The wearer of a hand prosthesis must button its strap onto the back of the hand with one hand. The strap is 2 mm thick. Its holes are 5.6 mm across, each with a 0.8 mm slit that lets it stretch over the 7.6 mm head of an M4 button screw. Design what stands between that head and the shell, so that the strap can slip on, turn and stay. The shell offers a flat seat 11 mm across, with an M4 nut in a hexagonal hole 6 mm across flats at its centre. The strap pulls sideways with about 100 N, in sweat and rain. One is needed per prosthesis, 150 a year.

If the screw clamped the strap directly, it could never be unbuttoned. The stud is a spacer that takes the clamping instead, and leaves the strap loose under the head.

Its neck is 5.4 mm across, which gives a 5.6 mm hole 0.1 mm of play all round. Between foot and screw head it is 2.3 mm high, so a 2 mm strap can turn without rattling much. The foot is 10 mm across and 0.6 mm thick. It fits within the 11 mm seat and bears on the plastic round the nut's hole, into which the narrow neck alone would drop. A 4.2 mm bore clears the M4 screw and leaves 0.6 mm of wall in the neck.

All of it is round about one axis, so it is turned and drilled from bar. Type 303 stainless would machine most freely, but its sulphur lets salty sweat pit it, above all in the crevice under the foot. The bar must therefore be type 316L, which stands up to sweat and soap. It turns more slowly, which matters little at 150 a year.

The model, in build123d:

```python
"""Strap stud."""

from functools import cache
from build123d import *

STUD_NECK = 5.4
STUD_BORE = 4.2
STUD_FOOT = 0.6
STUD_HIGH = 2.9
NUT_FLANGE = 10


@cache
def make_strap_stud():
    """A neck under a button head; the strap's keyhole is buttoned over it with one hand."""
    with BuildPart() as stud:
        Cylinder(NUT_FLANGE / 2, STUD_FOOT, align=(Align.CENTER, Align.CENTER, Align.MIN))
        Cylinder(STUD_NECK / 2, STUD_HIGH, align=(Align.CENTER, Align.CENTER, Align.MIN))
        Hole(STUD_BORE / 2)
    return stud.part


result = make_strap_stud()
```
